- Holds the lens in front of a small video camera's sensor, and carries the camera between two plates so that its tilt can be set by hand.
- Datum: front of the camera board, on the lens axis.
- Board: 18.6 x 19 mm, 1 mm thick; two 1.4 x 4 mm tapping screws from behind at (-7.6, 7.6) and (7.6, -7.6).
- Sensor: needs 10 mm square of clear room, shut off from stray light.
- Lens: M8 x 0.5 thread from 3.6 to 8.5 mm, turned for focus; a 9.6 mm head follows.
- Plates: 3 mm thick, 19 mm apart. An M2 x 8 screw on a 0.5 mm washer enters from each side, 2.2 mm ahead of the board, and clamps with 12 N.
- Tilt stop: each plate has a curved slot 3.4 mm wide, 7.67 mm from the pivot. Its ends lie 82.5 and 47.5 degrees above the rearward direction, for a lens that looks level and 35 degrees up.
- 2,000 a year; crash knocks.

Lens seat, light box, pivots and stop fit in one moulding. PC-ABS is tough, opaque in black and can be tapped. The lens and pivot threads are cut afterwards, which spares unscrewing cores and slides in a tool for 2,000 a year.

All shapes draw along the lens axis, with 1 degree of draft on body, barrel and sensor room. The stop is a 2.4 mm square peg flush with the board face, so it lies at the parting line. It reaches 1.8 mm into one plate.

The body is 14 x 12.8 mm, with a 10.6 x 10.8 mm room for the sensor. Ears bring the width to 19 mm and give each pivot screw about 4.2 mm of thread, two diameters.

The 10 mm barrel rises to 7.5 mm, so the lens has 3.9 mm of thread, nearly eight turns. Two diagonal lugs take the board screws in 1.1 mm pilots, 3.6 mm deep for 3 mm of screw.

CAD program (OpenSCAD, mm):

```openscad
// Lens holder.

$fn = 96;
eps = 0.01;

M2 = 2;
CAGE_W = 19;  // inside: the micro camera standard
DRAFT = 1;
HOLDER_W = 14;
HOLDER_L = 12.8;
HOLDER_H = 4.4;
HOLDER_WALL = 1;
HOLDER_FILLET = 0.3;
EAR_W = 3.4;
SENSOR_ROOM = [10.6, 10.8];  // leaves two diameters of thread to each pivot screw
LUG_AT = 7.6;
LUG_D = 3.4;
LUG_PILOT = 1.1;
LUG_PILOT_DEPTH = 3.6;
BARREL_D = 10;  // the M8 x 0.5 board lens mount
BARREL_TOP = 7.5;
LENS_THREAD = 8;
LENS_PITCH = 0.5;
PEG = 2.4;
PEG_OUT = 1.8;
LUGS = [[-LUG_AT, LUG_AT], [LUG_AT, -LUG_AT]];
tapped = true;

function arc(centre, r, from, to) =
    let (n = ceil(abs(to - from) / 360 * $fn))
    [for (i = [0:n])
        let (a = from + (to - from) * i / n)
        centre + r * [cos(a), sin(a)]];

// Half of the outline, counterclockwise from the right ear to the left one
function half_outline(inset) =
    let (
        w = HOLDER_W / 2,
        l = HOLDER_L / 2,
        ear = EAR_W / 2,
        root = HOLDER_WALL / 2,  // the roots of lugs and ears
        lug_side = (LUG_D / 2 + root) * sqrt(2)
    )
    concat(
        [[CAGE_W / 2 - inset, inset - ear], [CAGE_W / 2 - inset, ear - inset]],
        arc([w + root, ear + root], root + inset, 270, 180),
        arc([w - HOLDER_WALL, l - HOLDER_WALL], HOLDER_WALL - inset, 0, 90),
        arc([lug_side - l - root, l + root], root + inset, 270, 225),
        arc(LUGS[0], LUG_D / 2 - inset, 45, 225),
        arc([-w - root, w + root - lug_side], root + inset, 45, 0),
        arc([-w - root, ear + root], root + inset, 0, -90)
    );

function outline(inset) =
    let (half = half_outline(inset))
    concat(half, [for (p = half) -p]);

module body() {
    bottom = outline(0);
    top = outline(HOLDER_H * tan(DRAFT));
    n = len(bottom);
    polyhedron(
        points = concat(
            [for (p = bottom) [p.x, p.y, 0]],
            [for (p = top) [p.x, p.y, HOLDER_H]]
        ),
        faces = concat(
            [[for (i = [0:n - 1]) i]],
            [[for (i = [0:n - 1]) 2 * n - 1 - i]],
            [for (i = [0:n - 1])
                let (j = (i + 1) % n)
                [i, i + n, j + n, j]]
        )
    );
}

module barrel() {
    r = BARREL_D / 2;
    fillet_x = r - HOLDER_FILLET * tan(DRAFT) + HOLDER_FILLET / cos(DRAFT);
    rotate_extrude()
        polygon(concat(
            [[0, HOLDER_H - HOLDER_FILLET], [fillet_x, HOLDER_H - HOLDER_FILLET]],
            arc([fillet_x, HOLDER_H + HOLDER_FILLET], HOLDER_FILLET, 270, 180 + DRAFT),
            [[r - (BARREL_TOP - HOLDER_H) * tan(DRAFT), BARREL_TOP], [0, BARREL_TOP]]
        ));
}

module peg() {
    translate([-CAGE_W / 2 - PEG_OUT, LUG_AT - PEG / 2, 0])
        cube([CAGE_W / 2 + PEG_OUT - LUG_AT - 1, PEG, PEG]);
}

module sensor_room() {
    r = HOLDER_WALL / 2;
    h = HOLDER_H - HOLDER_WALL;
    fillet_z = h - HOLDER_FILLET;
    fillet_x = r - fillet_z * tan(DRAFT) - HOLDER_FILLET / cos(DRAFT);
    hull()
        for (x = [-1, 1], y = [-1, 1])
            translate([x * (SENSOR_ROOM.x / 2 - r), y * (SENSOR_ROOM.y / 2 - r), 0])
                rotate_extrude()
                    polygon(concat(
                        [[0, -eps], [r + eps * tan(DRAFT), -eps]],
                        arc([fillet_x, fillet_z], HOLDER_FILLET, DRAFT, 90),
                        [[0, h]]
                    ));
}

difference() {
    union() {
        body();
        barrel();
        peg();
    }
    sensor_room();
    for (p = LUGS)
        translate([p.x, p.y, -eps])
            cylinder(d = LUG_PILOT, h = LUG_PILOT_DEPTH + eps);
    translate([0, 0, -eps])
        cylinder(d = tapped ? LENS_THREAD : LENS_THREAD - 1.5 * LENS_PITCH, h = BARREL_TOP + 2 * eps);
    if (tapped)
        translate([0, 0, HOLDER_H / 2])
            rotate([0, 90, 0])
                cylinder(d = M2, h = CAGE_W + 2 * eps, center = true);
}
```
